Under a delivery hexacopter, this part joins two cross beams and carries accessories and a tilting camera. Datum: the parcel line's axis, nose toward −y; mm.

- Beams on top, 170 × 20, centred at y −65 and 135. M4 gear screws at x ±62; M3 threads at x ±20 and ±34, 3 ahead of each beam's middle. The rear ones also hold two lugs underneath.
- Accessories: M5 on a 150 square centred at (0, 35), up to 6 kg.
- Camera arms on top: screws of 2.9 at x ±46, y −140 and −126. The arms reach x ±55. The swinging camera sweeps back to y −147.2.
- The hook's dock, 42 across, comes down at the datum. Behind it, a cover 61 wide reaches back to y 112 and must come off downward.
- Hands touch it; salt spray.
- 30 a year.

All its neighbours bolt to its top or underside, so it is a flat plate: 2 mm 6061-T6, laser cut and anodised. The beams stiffen it crosswise.

The rear is 170 wide, like the beams. Ahead of them it narrows to 114, just past the camera arms, and ends at y −146, which leaves the camera 1.2 mm. More length would foul it, less would bring the edge close to the front screws.

A window of 124 × 174 between the beams lets the dock through and the cover out. It leaves side strips 23 mm wide for the accessory holes. 6 kg on four screws is 15 N each, little for such strips. A second window, 70 × 44, lightens the nose.

Holes are 5.5, 4.5 and 3.4 mm. The outline and both windows are chamfered 0.3 mm on both faces on the mill, as hands reach through here and a coat holds badly on a sharp edge.

The part in CadQuery (millimetres):

```python
"""Payload plate."""

import cadquery as cq

M3_HOLE = 3.4
M4_HOLE = 4.5
GEAR_X, GEAR_Y = 62, (-65, 135)
GEAR_POINTS = [(x, y) for y in GEAR_Y for x in (-GEAR_X, GEAR_X)]
PLATE_T = 2
BEAM_L = 170
BEAM_S = 20
PAYLOAD_SQUARE = 150
PAYLOAD_NOSE = -146
EDGE_BREAK = 0.3  # round the payload plate and its windows, on both faces
LUG_X = 27
LUG_SCREWS = [(LUG_X + x, -3) for x in (-7, 7)]  # from the beam's middle
CAMERA_W = 96
YOKE_X = CAMERA_W / 2 + 1
YOKE_T = 6
YOKE_SCREWS = [(YOKE_X - 3, y) for y in (-140, -126)]

middle, half = sum(GEAR_Y) / 2, BEAM_L / 2
side = [(YOKE_X + YOKE_T + 2, PAYLOAD_NOSE), (YOKE_X + YOKE_T + 2, -112), (half, GEAR_Y[0] - 14), (half, GEAR_Y[1] + 14)]
m3_points = [(s * x, v + y) for s in (-1, 1) for v in GEAR_Y for x, y in LUG_SCREWS] + [(s * x, y) for s in (-1, 1) for x, y in YOKE_SCREWS]

nose_window = (
    cq.Workplane("XY")
    .center(0, (PAYLOAD_NOSE + GEAR_Y[0]) / 2 - 4)
    .rect(70, 44)
    .extrude(PLATE_T)
    .edges("|Z")
    .fillet(12)
)
middle_window = (
    cq.Workplane("XY")
    .center(0, middle)
    .rect(2 * GEAR_X, GEAR_Y[1] - GEAR_Y[0] - BEAM_S - 6)
    .extrude(PLATE_T)
    .edges("|Z")
    .fillet(12)
)

plate = (
    cq.Workplane("XY")
    .polyline(side + [(-x, y) for x, y in reversed(side)])
    .close()
    .extrude(PLATE_T)
    .edges("|Z")
    .fillet(5)
    .cut(nose_window)
    .cut(middle_window)
    .faces("|Z")
    .edges()
    .chamfer(EDGE_BREAK)
)
plate = (
    plate.faces(">Z")
    .workplane(origin=(0, 0, 0))
    .pushPoints(GEAR_POINTS)
    .hole(M4_HOLE)
    .pushPoints(m3_points)
    .hole(M3_HOLE)
    .center(0, middle)
    .rarray(PAYLOAD_SQUARE, PAYLOAD_SQUARE, 2, 2)
    .hole(5.5)
)

result = plate
```
